- Two pivots of a robot arm turn on pairs of taper roller bearings. This part holds the stack on the end of each shaft and sets the bearings' preload.
- Shaft end: 55 mm across, with three M6 threads 13 deep on a 32 mm circle. One of the shafts also has a 16 mm grease bore in its middle.
- A shim ring, 45 x 55 mm, lies on the shaft end. Its thickness is picked so that the part meets shim and bearing stack together.
- The stack's end ring has a 55 mm bore with a broken edge of up to 1 mm. The bearing's rollers start beyond 70 mm diameter and must stay free.
- A cover leaves 14 mm from the ring's face to its floor, screw heads included, and 80 mm across.
- Axial load: about 2 kN when the loaded arm swings, besides the preload.
- Runs in grease; 600 a year.

A flat disc does all of this, so it is laser-cut from 6 mm S355 plate, tumbled to take off the burr, and blackened. The shim gives the precision; the disc only has to be flat.

It is 63 mm across. That overlaps the ring by 4 mm all round, about 3 mm of it beyond the broken edge, and stays well inside the rollers. Three 6.6 mm holes on the 32 mm circle take the M6 screws.

Thickness follows from bending between screws and rim. 2 kN acting 14 mm outside the screw circle gives 28 N m. Along that circle about 80 mm of metal is left between the holes, so the stress is 28,000 / (80 x 6² / 6) = 58 MPa. S355 leaves plenty for the bearings' preload, but not for the screws at full torque. Three M6 of class 12.9 then pull about 51 kN, and nothing backs the disc between them and the shim, whose middle lies 9 mm outside the screw circle. The same sum gives 51,000 x 9 / 480 = 956 MPa: the disc would dish and spoil the setting. So the screws are tightened to 4 N m only, with thread locker. That is about 3.3 kN each and 10 kN in all, five times the swing load, and even with all of it on the ring the stress is 10,000 x 14 / 480 = 292 MPa. Plate and 6 mm screw heads take 12 of the 14 mm under the cover.

The model, in build123d:

```python
"""Hub end plate."""

import math
from typing import NamedTuple
from build123d import *

CLEARANCE = {3: 3.4, 4: 4.5, 5: 5.5, 6: 6.6, 8: 9, 10: 11, 12: 13.5, 16: 17.5}      # ISO 273


class Pivot(NamedTuple):
    """Two taper rollers back to back, their cups against a rib of the housing. Depths count from the seal's side."""
    bearing: tuple      # bore, outside, width
    seal: tuple         # DIN 3760; it shares the inner cup's seat
    rib: tuple          # bore, width
    plate: tuple        # clamps the outer cone: diameter, circle of its three screws
    shim: tuple         # DIN 988, between plate and shaft, picked to set the bearings

    @property
    def inner_cone(self):
        return self.seal[2] + 2

    @property
    def inner_cup(self):
        return self.inner_cone + self.bearing[2]

    @property
    def outer_cup(self):
        return self.inner_cup + self.rib[1]

    @property
    def outer_cone(self):
        return self.outer_cup + self.bearing[2]


HUB_PIVOT = Pivot((55, 90, 23), (70, 90, 10), (82, 10), (63, 32), (45, 55))             # 32011, load centres 50 apart
END_PLATE = 6


def polar(radius, angles, about=(0, 0)):
    x, y = tuple(about)[:2]
    return [(x + radius * math.cos(math.radians(a)), y + radius * math.sin(math.radians(a))) for a in angles]


def circle_of(count, diameter, start=0, about=(0, 0)):
    return polar(diameter / 2, [start + 360 * k / count for k in range(count)], about)


def end_plate_blank(pivot):
    with BuildSketch() as blank:
        Circle(pivot.plate[0] / 2)
        with Locations(*circle_of(3, pivot.plate[1], 90)):
            Circle(CLEARANCE[6] / 2, mode=Mode.SUBTRACT)
    return blank.sketch


with BuildPart() as plate:
    extrude(end_plate_blank(HUB_PIVOT), END_PLATE)

result = plate.part
```
